- Shows the ratings and warnings of a server battery on its top face, where a technician reads them.
- Datum: x from the case's lead end, y rearward from the cells' axis.
- Free flat area: x = 38 to 142 mm, y = -8.1 to 10 mm. A seam between two PC-ABS shells crosses it lengthwise at y = -1 mm.
- The shells will have a recess 0.15 mm deep, cut to the label's outline with 0.2 mm of play all round.
- Thumbs press on it when the pack is fitted; server air reaches 40 °C.
- One per pack, 300,000 a year.

Thumbs would lift a raised edge, so the label must lie below the face. Polyester film 0.1 mm thick sits 0.05 mm down in the 0.15 mm recess, and it resists rubbing better than paper.

I make it 98.4 x 15 mm to give the text most of the free area, with a border of case all round. It bridges the seam, because either side of it alone would be too narrow for a 15 mm label.

One corner is clipped by 1.7 mm. As the recess follows the outline, the label lies flat only one way round. The other corners are rounded to 0.6 mm, so that they do not peel. It is self-adhesive and cut by a steel-rule die.

The model, in CadQuery:

```python
"""Rating label. Origin in the middle of its adhesive face, z up; on the case this point lies at x = 90.4, y = 0.9."""

import cadquery as cq

LABEL_T = 0.1
LABEL_R = 0.6
LABEL = (98.4, 15)
LABEL_CHAMFER = 1.7

label = (
    cq.Workplane("XY")
    .rect(*LABEL)
    .extrude(LABEL_T)
    .edges("|Z")
    .edges("<X and >Y")
    .chamfer(LABEL_CHAMFER)
    .edges("|Z")
    .fillet(LABEL_R)
)

result = label
```
